A barbell with a knurled steel shaft, 28 to 30 mm thick, is dropped onto a sloping steel ledge many times a day. Design the wear piece that lies between them and spares the knurling.

Datum: the midpoint between its two fixing holes, on the ledge. The holes are tapped M8, one 13 forward and 8 to the left, the other 13 back and 8 to the right. The screws are 10 long with low heads, 13 across and 5 high, and need 8 of thread in the steel. The ledge is 45 wide. A step 5.4 high ends it 25 in front of the datum, and a wall stands 42 behind.

The bar lies across the ledge, 6 to 8 behind the datum, and presses with 1,500 N. Sweat and disinfectant get on everything. Yearly need: 4,800.

Nylon (PA6) is tough, softer than the knurling and easily moulded, and 4,800 a year pays for a mould.

The piece is 47 x 40 and 8 thick, so it stands 2.6 above the step and the bar lies on plastic. The screws need 8 of thread from a length of 10, which leaves a 2 mm floor under the heads. Bores of 13.6 take the heads and hide them 1 below the surface.

A solid block 8 thick would sink as it cools. The back is therefore cored 4 deep, leaving a 4 mm skin, a 3 mm rim and 3 mm of wall round each bore. Five ribs, 2.4 thick and 6 apart, run fore and aft, so a bar lying across the piece bears on all of them. The sides have 1 degree of draft and the top edge is rounded to 1.5.

CAD program (OpenSCAD, mm):

```openscad
// Short insert.

$fn = 96;

M8_HOLE = 9;
INSERT = 8;
INSERT_WIDTH = 40;
INSERT_STAGGER = 8;
SHORT_INSERT = 47;
SHORT_SCREWS = 26;
INSERT_WALL = 3;
INSERT_CORE = 4;
INSERT_FLOOR = 2;
INSERT_BORE = 13.6;
INSERT_RIB = 2.4;
INSERT_RIBS = 5;
INSERT_RIB_PITCH = 6;

TAPER = 1;
CORNER = 4;
FILLET = 1.5;
eps = 0.01;

// The two screws of an insert, on a diagonal.
function staggered(spacing) =
    [[INSERT_STAGGER, -spacing / 2], [-INSERT_STAGGER, spacing / 2]];

// How far a drafted wall has moved in at height z
function draft(z) = z * tan(TAPER);

length = SHORT_INSERT;
spacing = SHORT_SCREWS;

module at_corners(width, depth, r) {
    for (x = [-1, 1], y = [-1, 1])
        translate([x * (width / 2 - r), y * (depth / 2 - r), 0])
            children();
}

// A drafted pad with a rounded top edge
module insert() {
    steps = 24;
    z = INSERT - FILLET;
    x = CORNER - draft(z) - FILLET / cos(TAPER);
    edge = [
        for (i = [0:steps])
            let (a = TAPER + (90 - TAPER) * i / steps)
            [x + FILLET * cos(a), z + FILLET * sin(a)]
    ];
    hull()
        at_corners(INSERT_WIDTH, length, CORNER)
            rotate_extrude()
                polygon(concat([[0, 0], [CORNER, 0]], edge, [[0, INSERT]]));
}

module boss(r) {
    bottom = -2 * eps;
    top = INSERT_CORE + eps;
    translate([0, 0, bottom])
        cylinder(h = top - bottom, r1 = r + draft(bottom), r2 = r + draft(top));
}

module rib() {
    bottom = -2 * eps;
    top = INSERT_CORE + eps;
    w1 = INSERT_RIB / 2 + draft(bottom);
    w2 = INSERT_RIB / 2 + draft(top);
    rotate([90, 0, 0])
        linear_extrude(height = length, center = true)
            polygon([[-w1, bottom], [w1, bottom], [w2, top], [-w2, top]]);
}

module core() {
    difference() {
        hull()
            at_corners(INSERT_WIDTH - 2 * INSERT_WALL, length - 2 * INSERT_WALL, FILLET)
                translate([0, 0, -eps])
                    cylinder(
                        h = INSERT_CORE + eps,
                        r1 = FILLET - draft(-eps),
                        r2 = FILLET - draft(INSERT_CORE)
                    );
        for (p = staggered(spacing))
            translate(p)
                boss(INSERT_BORE / 2 + INSERT_WALL);
        for (i = [0:INSERT_RIBS - 1])
            translate([(i - (INSERT_RIBS - 1) / 2) * INSERT_RIB_PITCH, 0, 0])
                rib();
    }
}

module screw_hole() {
    translate([0, 0, -eps])
        cylinder(h = INSERT + 2 * eps, d = M8_HOLE);
    translate([0, 0, INSERT_FLOOR])
        cylinder(h = INSERT - INSERT_FLOOR + eps, d = INSERT_BORE);
}

// A nylon pad with sunk screws; its back is cored out between ribs
difference() {
    insert();
    core();
    for (p = staggered(spacing))
        translate(p)
            screw_hole();
}
```
